The power switchgear of a beach robot stands on a steel deck under the outer shell. It needs a cover against drips, spray, sand and dropped spanners; 150 a year.

Datum is the deck's top at the middle of its front edge. The deck is 624 mm wide, and its rear wall has its outer face 537 mm back and is 143 mm high. M5 rivet nuts wait at 240 mm left, at the middle and at 240 mm right, in two rows: in the deck 9 mm back, and in the rear wall 131 mm up. The equipment starts 42 mm back, and its cables reach 137 mm up. A 9 mm aerial rises 176 mm to the left and 187 mm back, and needs a rubber grommet for a 14 mm hole. Loose leads above hang down to 155 mm. Separate plates, welded on, will close both sides outside the deck's edges. One person should lift it off easily.

It carries nothing but itself, so light sheet will do: 2 mm 5052 aluminium, which folds without cracking and stands salt air. It is laser-cut and folded four times, with no tooling.

From the front, a 24 mm flange lies on the deck under three screws. The sheet then rises ahead of the equipment, slopes back, runs level over the cables and turns down behind the rear wall. Its underside is 144 mm above the deck: 1 mm over the wall and 7 mm over the highest cable. Its top, at 146 mm, stays 9 mm below the hanging leads.

The rear lip is 22 mm deep. It laps the wall like a lid, so drips run off outside, and takes the other three screws. The width is 626 mm, 1 mm over the deck at each side, so that the end plates can reach down past its edges. A 14 mm hole takes the aerial's grommet.

The part in OpenSCAD (millimetres):

```openscad
/*
Deck cover. Keeps rain, spray, sand and tools off the power terminals.

x runs to the left, y back and z up. The datum, the deck's top at the middle of its front edge, lies at (0, 148, 538).
*/

$fn = 96;
eps = 0.01;

CLEAR_5 = 5.5;

// the deck's underside, thickness, half width, front and rear, and the top of its rear wall
DECK_Z = 535;
DECK_T = 3;
DECK_X = 312;
DECK_Y = [148, 685];
DECK_WALL_TOP = 681;

DECK_COVER_T = 2;
DECK_COVER_FRONT = 172;
DECK_COVER_KNEE = [636, 220];  // where its slope starts and ends
DECK_COVER_LIP = 22;
DECK_COVER_SCREW_X = [-240, 0, 240];

DECK_TOP = DECK_Z + DECK_T;
RECEIVER = [76, 56, 26];
RECEIVER_AT = [150, 335];
AERIAL_GROMMET = [9, 14, 20, 17];
AERIAL_AT = [RECEIVER_AT[0] + RECEIVER[0] / 2 - 12, RECEIVER_AT[1]];

DECK_COVER_SCREW_Y = DECK_Y[0] + 9;
DECK_COVER_SCREW_Z = DECK_WALL_TOP - 12;
DECK_COVER_X = DECK_X + 1;
DECK_COVER_TOP = DECK_WALL_TOP + 1 + DECK_COVER_T;
DECK_COVER = [
    [DECK_COVER_FRONT, DECK_TOP + DECK_COVER_T / 2],
    [DECK_COVER_FRONT, DECK_COVER_KNEE[0]],
    [DECK_COVER_KNEE[1], DECK_COVER_TOP - DECK_COVER_T / 2],
    [DECK_Y[1] + DECK_COVER_T / 2, DECK_COVER_TOP - DECK_COVER_T / 2],
    [DECK_Y[1] + DECK_COVER_T / 2, DECK_COVER_TOP - DECK_COVER_LIP]
];

function unit(v) = v / norm(v);

// The arc of radius r that rounds the corner p between its neighbours.
function corner(before, p, after, r) =
    let (
        a = unit(before - p),
        b = unit(after - p),
        angle = acos(a * b),
        centre = p + unit(a + b) * r / sin(angle / 2),
        start = p + a * r / tan(angle / 2) - centre,
        from = atan2(start[1], start[0]),
        sweep = (180 - angle) * sign(cross(-a, b)),
        steps = ceil($fn * abs(sweep) / 360)
    )
    [for (i = [0:steps]) centre + r * [cos(from + sweep * i / steps), sin(from + sweep * i / steps)]];

// A polygon; the third number at a point rounds that corner.
module outline(points) {
    n = len(points);
    xy = [for (p = points) [p[0], p[1]]];
    polygon([
        for (i = [0:n - 1])
            each points[i][2] > 0
                ? corner(xy[(i + n - 1) % n], xy[i], xy[(i + 1) % n], points[i][2])
                : [xy[i]]
    ]);
}

// One face of a folded sheet: hand is 1 for its left and -1 for its right.
function face(points, thickness, radius, hand) =
    let (last = len(points) - 1,
         ways = [for (i = [0:last - 1]) unit(points[i + 1] - points[i])])
    [for (i = [0:last])
        let (
            before = ways[max(i - 1, 0)],
            after = ways[min(i, last - 1)],
            mitre = (before + after) / (1 + before * after),
            turn = cross(before, after),
            bend = abs(turn) < 1e-6 ? 0 : radius + (turn * hand < 0 ? thickness : 0)
        )
        [points[i][0] - hand * mitre[1] * thickness / 2,
         points[i][1] + hand * mitre[0] * thickness / 2,
         bend]];

// The section of a sheet whose middle follows the points, bent with that inside radius.
module folded(points, thickness, radius) {
    left = face(points, thickness, radius, 1);
    right = face(points, thickness, radius, -1);
    outline(concat(left, [for (i = [len(right) - 1:-1:0]) right[i]]));
}

module holes(d, points) {
    for (p = points)
        translate(p) circle(d = d);
}

// A flat piece that stands in the side view, half of its thickness to each side.
module side_plate(thickness) {
    rotate([90, 0, 90])
        linear_extrude(thickness, center = true)
            children();
}

module cover() {
    difference() {
        side_plate(2 * DECK_COVER_X)
            folded(concat([[DECK_Y[0], DECK_COVER[0][1]]], DECK_COVER), DECK_COVER_T, DECK_COVER_T);

        linear_extrude(DECK_COVER_TOP + eps) {
            holes(CLEAR_5, [for (x = DECK_COVER_SCREW_X) [x, DECK_COVER_SCREW_Y]]);
            holes(AERIAL_GROMMET[1], [AERIAL_AT]);
        }

        translate([0, DECK_Y[1] + DECK_COVER_T + eps, 0])
            rotate([90, 0, 0])
                linear_extrude(DECK_COVER_T + 2 * eps)
                    holes(CLEAR_5, [for (x = DECK_COVER_SCREW_X) [x, DECK_COVER_SCREW_Z]]);
    }
}

cover();
```
